Eight small solenoid valves switch the liquid lines of a pipetting robot and need a common body on its moving slide. The valves are cartridges 10 mm wide with an M5 thread 10 mm long; a 3 mm nose seals on a flat floor 12.8 mm under the shoulder, and liquid enters around it. Each line arrives from the front and leaves downward, through M3 fittings whose ferrules seal on a flat floor 6 mm deep. The datum is on the slide's face, in the middle of the row, level with the top of a circuit board that stands out 7.6 mm below. Moving rods pass 52 mm to the right, and there is 100 mm of height for body and valves. The liquid is water at 2 bar. 80 a year.

Everything seals on flat floors inside the body, so it needs a material that cuts to a clean, slightly yielding face and ignores water. Acetal does both, and at 80 a year it is milled and drilled.

The valves stand 11.5 mm apart, which leaves 1.5 mm between their bodies. The block is 96.5 mm wide and so stays clear of the rods. Their row lies 30 mm in front of the slide, and the lower fittings come out well ahead of the circuit board.

The block is 24 mm high: 12.8 mm for the valve, 6 mm for the fitting below, and 5.2 mm between them, crossed by a bore 1.2 mm wide. The inlet bore meets the valve's pocket 1.2 mm above its floor, beside the nose. Small bores keep the trapped volume low. Two long M3 screws run from front to rear, midway between valves.

CAD program (FreeCAD, mm):

```python
"""Manifold. Eight cartridge valves screw into it: each line comes in at the front, and leaves through the valve's seat below.

The origin is the whole machine's, on the bench under the middle of its deck, with y to the rear and z up; the brief's datum lies at (97, -163, 668).
"""

import FreeCAD as App
import Part
from FreeCAD import Vector

UP = Vector(0, 0, 1)
DOWN = Vector(0, 0, -1)
BACK = Vector(0, 1, 0)
PITCH = {2: 0.4, 2.5: 0.45, 3: 0.5, 4: 0.7, 5: 0.8, 6: 1, 8: 1.25, 10: 1.5, 12: 1.75}  # ISO 261 coarse
CLEARANCE = {2: 2.4, 2.5: 2.9, 2.9: 3.4, 3: 3.4, 3.5: 4, 4: 4.5, 4.2: 4.8, 5: 5.5, 6: 6.6, 12: 13.5}  # ISO 273 medium


def row(count, pitch, middle=0):
    return [middle + (k - (count - 1) / 2) * pitch for k in range(count)]


SLIDE_Y = -163
VALVES, VALVE_Y, MANIFOLD_Y, MANIFOLD_Z = row(8, 11.5, 97), -193, -206, (670, 694)
VALVE_SEAT = 12.8
PORT_DEEP = 6
PORT_BORE = 1.2
INLET_Z = 682.4
MANIFOLD_SCREWS = [Vector(x, MANIFOLD_Y, MANIFOLD_Z[0] + 4) for x in row(2, 46, 97)]


def slab(x, y, z):
    """A block between two limits on each axis."""
    return Part.makeBox(x[1] - x[0], y[1] - y[0], z[1] - z[0], Vector(x[0], y[0], z[0]))


def drill(shape, points, way, d, depth):
    return shape.cut([Part.makeCylinder(d / 2, depth, p, way) for p in points])


def tap(shape, points, way, m, depth):
    """A blind tapped hole, with the tap drill run on past the thread."""
    shape = drill(shape, points, way, m, depth)
    return drill(shape, points, way, m - PITCH[m], depth + 2 * PITCH[m])


low, top = MANIFOLD_Z
block = slab((VALVES[0] - 8, VALVES[-1] + 8), (MANIFOLD_Y, SLIDE_Y), MANIFOLD_Z)
block = tap(block, [Vector(x, VALVE_Y, top) for x in VALVES], DOWN, 5, VALVE_SEAT - 2 * PITCH[5])
for ports, way in (
    ([Vector(x, VALVE_Y, low) for x in VALVES], UP),
    ([Vector(x, MANIFOLD_Y, INLET_Z) for x in VALVES], BACK),
):
    block = tap(block, ports, way, 3, PORT_DEEP - 2 * PITCH[3])  # the fitting's ferrule seals on the flat bottom
    block = drill(block, ports, way, PORT_BORE, VALVE_Y - MANIFOLD_Y)
block = drill(block, MANIFOLD_SCREWS, BACK, CLEARANCE[3], SLIDE_Y - MANIFOLD_Y)

result = block
Part.show(result)
```
